The nose of a soft quadcopter cover is screwed to a hard plate on each side, and the soft material can't hold a thread.

Each side of the nose has a lug 4.8 mm thick with a 4.4 mm bore through it. The lug's outer face lies 0.2 mm inside the plate; its inner face borders the camera's opening, where nothing may stand out. An M3 × 6 button screw comes through the 2 mm plate.

The part has to give that screw a thread, keep the plate off the soft lug, and stay put when the screw is taken out. 600 a year.

A metal insert does all three jobs. It is 5 mm long: 4.8 mm fills the lug to the edge of the opening, and the last 0.2 mm stands out, so the plate seats on metal.

The diameter is 4.6 mm, 0.2 mm over the bore, so the lug squeezes it. A knurl between smooth ends, drawn plain here, adds grip against turning. Chamfers of 0.3 mm help it in.

The screw reaches 4 mm past the plate. In so short a piece a blind thread would lose turns at the bottom, so it is tapped right through, which also lets it go in either way round. Turned from 6061-T6 bar, it keeps 0.8 mm of wall outside the thread.

CAD program (CadQuery, mm):

```python
"""Short standoff."""

import cadquery as cq

M3 = 3
STANDOFF_D, STANDOFF_CHAMFER, THREAD_MOUTH = 4.6, 0.3, 3.2
INSERT_L = 5
diameter = STANDOFF_D
length = INSERT_L

result = (
    cq.Workplane("XY")
    .circle(diameter / 2)
    .extrude(length)
    .edges("%CIRCLE")
    .chamfer(STANDOFF_CHAMFER)
    .faces(">Z")
    .workplane()
    .hole(M3)
    .edges("%CIRCLE")
    .edges(cq.selectors.RadiusNthSelector(0))
    .chamfer((THREAD_MOUTH - M3) / 2)
)
```
